This board is one long side of a folding garden collar that holds wet soil, and it carries the collars above on its edge at a stacking pitch of 195 mm. Measured from mid-length and the lower edge, 5 mm rivets fix a hinge leaf to the outer face at each end, at (342, 16), (356, 66), (356, 116) and (342, 166) mm, and the leaf's flange stands across the board's end at 375.3 mm, with a 1.8 mm radius inside its bend. Soil pushes outward with 800 N spread over the 758 mm between hinge pins, the hinges pull lengthwise with 300 N, and the board may bow 10 mm and weigh 1.5 kg at most; it lives outdoors, shows its grain under wine red, and 160,000 are needed a year.

Stiffness across the thickness decides this board. I use planed spruce with the grain lengthwise, 195 mm high to match the pitch and 19 mm thick. It bows about 4.1 mm under 800 N at first; creep in damp wood could treble that, past the limit, so this is to be tested. At 12 mm it would bow about 16 mm. At 25 mm it would weigh about 1.6 kg, over the limit.

The stock is sawn to 747 mm, so each end stops 1.8 mm short of the flange and stays clear of the bend radius. The rivet holes are 5.5 mm, so that four 5 mm rivets can enter together and the wood can move a little. The nearest hole centres lie 17.5 mm from the end and 16 mm from the lower edge, over three rivet diameters, against splitting.

The long edges are rounded to 1.5 mm. Stain and varnish go on after drilling, so they cover the end grain.

The part in FreeCAD (millimetres):

```python
"""Long board."""

import FreeCAD as App
import Part
from FreeCAD import Vector

LENGTH = 800
BOARD_H, BOARD_T, BOARD_EASE = 195, 19, 1.5
BOARD_HOLE = 5.5
HEAD_H = 1.5
HEAD_GAP = 1  # between facing heads when the collar is folded
PIN_D = 4
PIN_PLAY = 0.4
SHEET, BEND_R = 1.5, 1.8
RIVETS = [(37, 16), (23, 66), (23, 116), (37, 166)]  # x inward from the hinge pin, z up from the board's lower edge
INNER = HEAD_H + HEAD_GAP / 2
OUTER = INNER + BOARD_T
LONG_SPAN = LENGTH - 2 * OUTER
BORE_R = (PIN_D + PIN_PLAY) / 2
FLANGE = BORE_R + SHEET  # its face toward the end grain
BOARD_END = FLANGE + BEND_R


def board_holes(span):
    """Rivet places (x, z) of a board between two pins."""
    return [(end * (span / 2 - x), z) for end in (-1, 1) for x, z in RIVETS]


span = LONG_SPAN
board_l = span - 2 * BOARD_END

board = Part.makeBox(board_l, BOARD_T, BOARD_H, Vector(-board_l / 2, -BOARD_T / 2, 0))
long_edges = [e for e in board.Edges if e.BoundBox.XLength > 1]
board = board.makeFillet(BOARD_EASE, long_edges)

holes = [
    Part.makeCylinder(BOARD_HOLE / 2, BOARD_T + 2, Vector(x, -BOARD_T / 2 - 1, z), Vector(0, 1, 0))
    for x, z in board_holes(span)
]
board = board.cut(holes)

result = board
Part.show(result)
```
